Inside a spring-applied disc brake, a lever must turn the 1,000 N of a small cylinder into 6,000 N on a brake puck, less the lever's friction. Measure along the lever from the puck's axis, and in height from the puck's underside when released. The lever turns on an 8 mm hardened pin, 12 mm to one side and 12 mm down. The cylinder's flat rod end, Ø16, stands 60 mm to the other side and 12.5 mm down, and pushes up.

The lever works in a caliper slot 12 mm wide, which ends 28 mm past the puck's axis on the pin's side. The cylinder's body begins 16 mm from that axis on the rod's side, with its top 16.5 mm down; the disc is 14.5 mm up. As the linings wear, the rod follows through 8 mm. Yearly need: 60.

The pin and rod positions give arms of 12 and 72 mm about the pin, so a hump on the puck's axis would give 6:1, but only with the brake released. Both contacts slide and roll under load. The puck therefore rests on a hump of R 30 and the rod on a tail of R 7, which keep contact as the lever tilts by up to 6.4°.

The hump's centre lies 18 mm below the pin, so the contact moves away from the pin as the lever tilts. With that centre on the puck's axis, the puck would get 5,650 N with new linings. At 6.4° the arms would be 13.9 and 71 mm, and it would get 5,100 N, 15% too little. The hump's centre therefore lies 2.2 mm from the puck's axis, toward the pin. At 6.4°, the end of the rod's travel, the arms are 11.75 and 71 mm, and the puck gets 6,000 N. With new linings it gets 6,700 N. The price is the puck's own travel, which is 1.2 mm instead of 1.45. All these forces are before friction. At a coefficient of 0.1, the sliding contacts and the pin take about 13% of them.

The lever is cut by laser from 10 mm C45, which leaves 1 mm on each side in the slot. It is hardened and tempered for the two contacts. The pin hole is 8.2 mm, to allow for movement in the quench.

The neck clears the cylinder's body by 1.5 mm, then drops into a deeper heel round the pin. The stress is highest where the radius of that root begins. There 1,000 N acts at 42 mm. The section is 11.7 mm high and 10 mm thick, so the stress is about 185 MPa, with tension on the lower edge at every stop. An R 5 eases that corner.

CAD program (CadQuery, mm):

```python
"""Caliper lever. The tail lies on the cylinder's rod, the hump under the puck.

x runs along the lever from the puck's axis toward the pin. y is the height, with the released puck's underside at -208.5.
"""

import math
import cadquery as cq


def cos(degrees):
    return math.cos(math.radians(degrees))


HUB_FOOT_Z = -188
DISC_T = 6
SHELF_Z = -293
SHELF_T = 8
SLEW_BRAKE = dict(side=75.5, length=60, pitch=56.5, screw=8, rod=16, out=4, thread=0, port_at=8.2, stroke=8)
LEVER_SKEW = 25
SLEW_BRAKE_GAP = 0.5
SLEW_PUCK = (32, 14)
SLEW_PUCK_Y = 54.5
LEVER_T, LEVER_ARM, LEVER_EYE_R, LEVER_HUMP_R, LEVER_TAIL_R = 10, 12, 9, 30, 7
LEVER_PIN = (LEVER_ARM, -220.5)
LEVER_HOLE = 8.2
LEVER_NECK = [(-52, -219), (-15, -223)]  # its lower edge clears the cylinder
LEVER_ROOT_R = 5  # where the neck meets the heel
LEVER_HUMP_X = 2.2  # from the puck's axis toward the pin, so that the puck still gets 6,000 N at full tilt
SLEW_ROD_END, SLEW_PUCK_Z = SHELF_Z + SHELF_T + SLEW_BRAKE["length"] + SLEW_BRAKE["out"], HUB_FOOT_Z - DISC_T - SLEW_BRAKE_GAP - SLEW_PUCK[1]
LEVER_HUMP, LEVER_TAIL = (LEVER_HUMP_X, SLEW_PUCK_Z - LEVER_HUMP_R), (-SLEW_PUCK_Y / cos(LEVER_SKEW), SLEW_ROD_END + LEVER_TAIL_R)  # the centres of their radii

rise = math.sqrt(LEVER_HUMP_R ** 2 - LEVER_ARM ** 2)
shoulders = [(LEVER_HUMP[0] + side * LEVER_ARM, LEVER_HUMP[1] + rise) for side in (-1, 1)]
heel = (LEVER_PIN[0], LEVER_PIN[1] - LEVER_EYE_R)

lever = (
    cq.Workplane("XY")
    .moveTo(*shoulders[0])
    .lineTo(LEVER_TAIL[0], LEVER_TAIL[1] + LEVER_TAIL_R / 2)
    .lineTo(*LEVER_TAIL)
    .lineTo(*LEVER_NECK[0])
    .lineTo(*LEVER_NECK[1])
    .lineTo(heel[0] - 2 * LEVER_ARM, heel[1])
    .lineTo(*heel)
    .threePointArc((LEVER_PIN[0] + LEVER_EYE_R, LEVER_PIN[1]), shoulders[1])
    .threePointArc((LEVER_HUMP[0], LEVER_HUMP[1] + LEVER_HUMP_R), shoulders[0])
    .close()
    .extrude(LEVER_T)
    .edges(cq.selectors.NearestToPointSelector((*LEVER_NECK[1], LEVER_T / 2)))
    .fillet(LEVER_ROOT_R)
)
tail = cq.Workplane("XY").moveTo(*LEVER_TAIL).circle(LEVER_TAIL_R).extrude(LEVER_T)
pin_hole = cq.Workplane("XY").moveTo(*LEVER_PIN).circle(LEVER_HOLE / 2).extrude(LEVER_T)

result = lever.union(tail).cut(pin_hole)
```
